- Mounts a press cylinder to the press crown and carries its nose and two guide bushings.
- Datum: ram axis; barrel face z = 0.
- Barrel: M8 threads 21 mm deep at (±47, ±28.5) and (±28.5, ±47); 4 mm dowel at (51.5, 0).
- Nose sleeve: 80.06 mm press seat from z 6 to 33, with a 96 mm collar below z 6.
- Bushings at (0, ±82.5): 32 mm body; flange 42 mm square and 8 mm thick; M5 screws on a 43 mm circle at 45°.
- Crown: M12 bolts at (±45, ±75), 10 mm dowels at (±47, ±47). Nothing but nose and rods may stand above this face.
- A scale's support bolts to a side face at x 65, with M5 at y 39 and 92, z 10 and 25.
- 30 kN pulls the barrel away from the crown.
- Oil mist; 200 a year.

The force enters at the barrel's eight screws and leaves at four M12 bolts further out, so the plate bends. The weakest section runs across the 80 mm nose bore. At 35 mm thick it sees about 70 MPa under 30 kN. C45 carries that with a third of the deflection of aluminium, and gives the M12 bolts strong threads.

The plate is 220 x 130 mm, which takes in both bushings and puts the side face at x 65. The crown needs a flat face, so the M8 heads sink 9 mm and the bushings' flanges lie in pockets 8.3 mm deep. These pockets run out through the ends of the plate, so a cutter can sweep straight through. The flanges are 8 mm thick, and pockets of the same depth leave no room for tolerance: a flange that is 0.1 mm over size stands proud and holds the plate off the crown. At 8.3 mm deep, that flange still lies 0.2 mm below the face. A pocket 96.5 mm wide and 6 mm deep underneath takes the nose's collar and its thrust.

The nose bore and both bushing seats are bored in one set-up, because ram and rods must slide parallel. Plating keeps off rust.

The part in CadQuery (millimetres):

```python
"""Front flange."""

import math
import cadquery as cq


def circle(d, *angles):
    """Places on a bolt circle."""
    return [(d / 2 * math.cos(math.radians(a)), d / 2 * math.sin(math.radians(a))) for a in angles]


def four(x, y, centre=(0, 0)):
    """The corners of a rectangle."""
    return [(centre[0] + i * x, centre[1] + j * y) for i, j in ((1, 1), (-1, 1), (-1, -1), (1, -1))]


PITCH = {3: 0.5, 4: 0.7, 5: 0.8, 6: 1.0, 8: 1.25, 12: 1.75}
TAP_DRILL = {4: 3.3, 5: 4.2, 6: 5.0, 8: 6.8, 12: 10.2}
CLEARANCE = {3: 3.4, 4: 4.5, 5: 5.5, 6: 6.6, 8: 9.0}
COUNTERBORE = {4: 7.5, 5: 9.5, 6: 11.0, 8: 14.0}
DRILL_POINT = 140
RUN_OUT = 3  # pitches of drilled hole under a blind thread
DOWEL_ROOM = 1.5  # drilled hole under a reamed one
LEAD = 0.5  # lead-in chamfer of bores, spigots and dowel holes
EDGE = 1  # chamfer of visible edges
TIGHT = 0.02  # off the reamed hole that holds a dowel
BARREL_SCREWS = four(47, 28.5) + four(28.5, 47)
BARREL_DOWEL, DOWEL_DEPTH = [(51.5, 0)], 7
FLANGE_W = 130
FLANGE_L = 220
FLANGE_T = 35
FLANGE_CORNER = 4
FRAME_BOLTS, FRAME_DOWELS, FRAME_DOWEL_D, FRAME_DOWEL_DEPTH = four(45, 75), four(47, 47), 10, 12
FLANGE_HEAD_ROOM = 9
NOSE_D = 80
NOSE_COLLAR_H = 6
COLLAR_POCKET = 96.5
ROD_Y = 82.5
RODS = [(0, -ROD_Y), (0, ROD_Y)]
BUSHING_D = 32
BUSHING_FLANGE_T = 8
POCKET_DEPTH = BUSHING_FLANGE_T + 0.3  # keeps a thick flange below the crown face
BUSHING_POCKET = 43
POCKET_R = 4.5
BUSHING_HOLES, BUSHING_THREAD = circle(43, 45, 135, 225, 315), 11
BUSHING_SCREWS = [(x, y + rod) for _, rod in RODS for x, y in BUSHING_HOLES]
BLOCK_THREAD = 9
BLOCK_SCREWS = [(y, z) for y in (39, 92) for z in (10, 25)]


def sink(workplane, spots, *steps):
    """Round cutters at spots, down from the workplane; steps are (diameter, depth) from the mouth inward."""
    outline = [(0, 0)] + [(d / 2, -depth) for d, depth in steps]
    cutter = cq.Workplane("XZ").polyline(outline).close().revolve(360, (0, 0), (0, 1)).val()
    return workplane.pushPoints(spots).eachpoint(lambda loc: cutter.moved(loc), True)


def point(d):
    return d / 2 / math.tan(math.radians(DRILL_POINT / 2))


def reamed(workplane, spots, d, depth, lead=LEAD):
    """A blind dowel hole."""
    core, deep = round(d - 0.2, 1), depth + DOWEL_ROOM
    return sink(workplane, spots, (d + 2 * lead, 0), (d, lead), (d, depth), (core, depth), (core, deep), (0, deep + point(core)))


def tapped(workplane, spots, size, depth):
    """A blind thread."""
    core, deep = TAP_DRILL[size], depth + RUN_OUT * PITCH[size]
    return sink(workplane, spots, (size, 0), (size, depth), (core, depth), (core, deep), (0, deep + point(core)))


POCKET_FLOOR = FLANGE_T - POCKET_DEPTH
POCKET_START = ROD_Y - BUSHING_POCKET / 2
POCKET_END = FLANGE_L / 2 + 10  # runs out through the end of the flange

top = cq.Workplane("XY", origin=(0, 0, FLANGE_T))
floor = cq.Workplane("XY", origin=(0, 0, POCKET_FLOOR))
bottom = cq.Workplane(cq.Plane(origin=(0, 0, 0), xDir=(1, 0, 0), normal=(0, 0, -1)))
side = cq.Workplane("YZ", origin=(FLANGE_W / 2, 0, 0))

flange = (
    cq.Workplane("XY")
    .box(FLANGE_W, FLANGE_L, FLANGE_T, centered=(True, True, False))
    .edges("|Z")
    .chamfer(FLANGE_CORNER)
    .faces(">Z")
    .edges()
    .chamfer(EDGE)
)

pockets = (
    floor.pushPoints([(0, s * (POCKET_START + POCKET_END) / 2) for s in (-1, 1)])
    .rect(BUSHING_POCKET, POCKET_END - POCKET_START)
    .extrude(POCKET_DEPTH)
    .edges("|Z")
    .fillet(POCKET_R)
)

nose = (
    cq.Workplane("XZ")
    .polyline([
        (0, 0),
        (COLLAR_POCKET / 2 + LEAD, 0),
        (COLLAR_POCKET / 2, LEAD),
        (COLLAR_POCKET / 2, NOSE_COLLAR_H),
        (NOSE_D / 2 + LEAD, NOSE_COLLAR_H),
        (NOSE_D / 2, NOSE_COLLAR_H + LEAD),
        (NOSE_D / 2, FLANGE_T - EDGE),
        (NOSE_D / 2 + EDGE, FLANGE_T),
        (0, FLANGE_T),
    ])
    .close()
    .revolve(360, (0, 0), (0, 1))
)

flange = flange.cut(pockets).cut(nose)
flange = flange.copyWorkplane(floor).pushPoints(RODS).cskHole(BUSHING_D, BUSHING_D + 2 * LEAD, 90)
flange = flange.cut(tapped(floor, BUSHING_SCREWS, 5, BUSHING_THREAD))
flange = flange.copyWorkplane(top).pushPoints(BARREL_SCREWS).cboreHole(CLEARANCE[8], COUNTERBORE[8], FLANGE_HEAD_ROOM)
flange = flange.copyWorkplane(top).pushPoints(FRAME_BOLTS).cskHole(12, 12 + 2 * EDGE, 90)  # M12, for the crown of the press frame
flange = flange.cut(reamed(top, FRAME_DOWELS, FRAME_DOWEL_D, FRAME_DOWEL_DEPTH))
flange = flange.cut(reamed(bottom, BARREL_DOWEL, 4 - TIGHT, DOWEL_DEPTH))
flange = flange.cut(tapped(side, BLOCK_SCREWS, 5, BLOCK_THREAD))

result = flange
```
